Service staff identify a plug-in control card by its type, serial number and date: three lines of up to ten characters, 2.5 mm high and about 2 mm wide each. The marking goes on a flat, solder-masked part of the card's solder side, where trimmed leads stand 1.2 mm proud nearby. It must stay on and readable in moving cabinet air at 0 to 55 °C, and when the card is wiped with alcohol. 300 are needed a year, each with its own number.

Ten characters take about 20 mm, so a width of 25 mm leaves 2.5 mm at each end. Three 2.5 mm lines with 1 mm between them take 9.5 mm, and a height of 13 mm leaves 1.75 mm above and below.

White self-adhesive polyester film gives dark print a good contrast and stands up to alcohol better than paper. At 0.1 mm thick it stays far below the 1.2 mm leads around it. The corners have 1.5 mm radii, since a sharp corner is where a wipe would start to peel the film.

The outline is laser-cut, because 300 small labels a year don't pay for a cutting die.

The model, in FreeCAD:

```python
"""Label."""

import FreeCAD as App
import Part
from FreeCAD import Vector

LABEL_W = 25
LABEL_H = 13
LABEL_T = 0.1
LABEL_R = 1.5

label = Part.makeBox(LABEL_W, LABEL_H, LABEL_T, Vector(-LABEL_W / 2, -LABEL_H / 2, 0))
corners = [e for e in label.Edges if e.BoundBox.ZLength > LABEL_T / 2]
label = label.makeFillet(LABEL_R, corners)

result = label
Part.show(result)
```
